This part closes a greased strain-wave reducer in a robot's wrist and holds the outer bearing of its input shaft.

- Datum: the outer face of the reducer's toothed ring, z = 0, outward positive.
- The ring is 85 mm in diameter and 7 mm thick, in an 85 mm bore that runs on to the housing's face at z = 3.
- Twelve M3 screws on a 75 mm circle, the first at 15°, pass through part and ring into the housing.
- Sealed bearing 12 × 24 × 6 from z = −1.5 to 4.5. It must not move outward.
- Inside, the turning wave generator and flexspline reach up to z = −0.5. The generator leaves a room of 32 mm diameter down to z = −2.5.
- Outside, a pulley flange of 52 mm turns from z = 6.1. Its boss, 18 mm at most, starts at z = 5.5.
- Bearing load: up to 350 N radial.
- Grease inside, a dry belt outside. Joints without an O-ring or a gasket get flange sealant, and screws a sealing thread locker.
- 1,500 needed yearly.

The bearing and the bore must share one centre, so the part is turned in 6061-T6 from bar: a disc with a short hub.

The disc is 3 mm thick and ends flush with the housing. Its rim of 84.97 mm centres it in the 85 mm bore. Twelve 3.4 mm holes let the screws clamp disc and toothed ring together.

The hub is 30 mm across, which leaves 1 mm to the wave generator all round. It reaches from z = −1.5 to 5.5, and clears the pulley's flange by 0.6 mm. The bearing's middle lies at z = 1.5, which is also the middle of the disc. The belt's pull therefore loads the disc in its own plane and does not bend it. The seat bears only 350/(24 × 6) = 2.4 MPa.

A 1 mm lip with a 20 mm bore stops the bearing's outer ring from moving outward, and stays clear of the inner ring.

CAD program (OpenSCAD, mm):

```openscad
// Input cover. z runs outward from the face of the flexspline's boss, so the brief's z = 0 lies at z = 17 here.

$fn = 192;

CLEAR_3 = 3.4;  // ISO 273, medium
LEAD_IN = 0.5;
FIT = 0.03;  // off the shaft of each sliding fit

// flat cup type, size 25
REDUCER_5_SPLINE = [85, 10, 17];  // the circular spline: diameter, from, to
REDUCER_5_SPLINE_SCREWS = [3, 75, 12];  // thread, circle, count
REDUCER_5_HUB = [12, 20, 7.5, 15.5];  // of the wave generator: bore, diameter, from, to

BEARING_6901 = [12, 24, 6];  // bore, diameter, width
INPUT_COVER_THICK = 3;

INPUT_BEARING_Z = REDUCER_5_HUB[3];
INPUT_COVER_Z = [REDUCER_5_SPLINE[2], REDUCER_5_SPLINE[2] + INPUT_COVER_THICK];
PULLEY_5_Z = INPUT_BEARING_Z + BEARING_6901[2] + 1;

COLLAR_R = 30 / 2;
FLANGE_R = (REDUCER_5_SPLINE[0] - FIT) / 2;
SEAT_R = BEARING_6901[1] / 2;
LIP_R = 20 / 2;

eps = 0.01;

// Places its children evenly round a circle of that diameter.
module ring(circle, count, first = 0) {
    for (k = [0 : count - 1])
        rotate([0, 0, first + k * 360 / count])
            translate([circle / 2, 0, 0])
                children();
}

module lathe_work() {
    rotate_extrude()
        polygon([
            // outside
            [COLLAR_R - LEAD_IN, INPUT_BEARING_Z],
            [COLLAR_R, INPUT_BEARING_Z + LEAD_IN],
            [COLLAR_R, INPUT_COVER_Z[0]],
            [FLANGE_R, INPUT_COVER_Z[0]],
            [FLANGE_R, INPUT_COVER_Z[1]],
            [COLLAR_R, INPUT_COVER_Z[1]],
            [COLLAR_R, PULLEY_5_Z - LEAD_IN],
            [COLLAR_R - LEAD_IN, PULLEY_5_Z],
            // bore
            [LIP_R + LEAD_IN, PULLEY_5_Z],
            [LIP_R, PULLEY_5_Z - LEAD_IN],
            [LIP_R, PULLEY_5_Z - 1],
            [SEAT_R, PULLEY_5_Z - 1],
            [SEAT_R, INPUT_BEARING_Z + LEAD_IN],
            [SEAT_R + LEAD_IN, INPUT_BEARING_Z]
        ]);
}

difference() {
    lathe_work();
    ring(REDUCER_5_SPLINE_SCREWS[1], REDUCER_5_SPLINE_SCREWS[2], 15)
        translate([0, 0, INPUT_COVER_Z[0] - eps])
            cylinder(d = CLEAR_3, h = INPUT_COVER_THICK + 2 * eps);
}
```
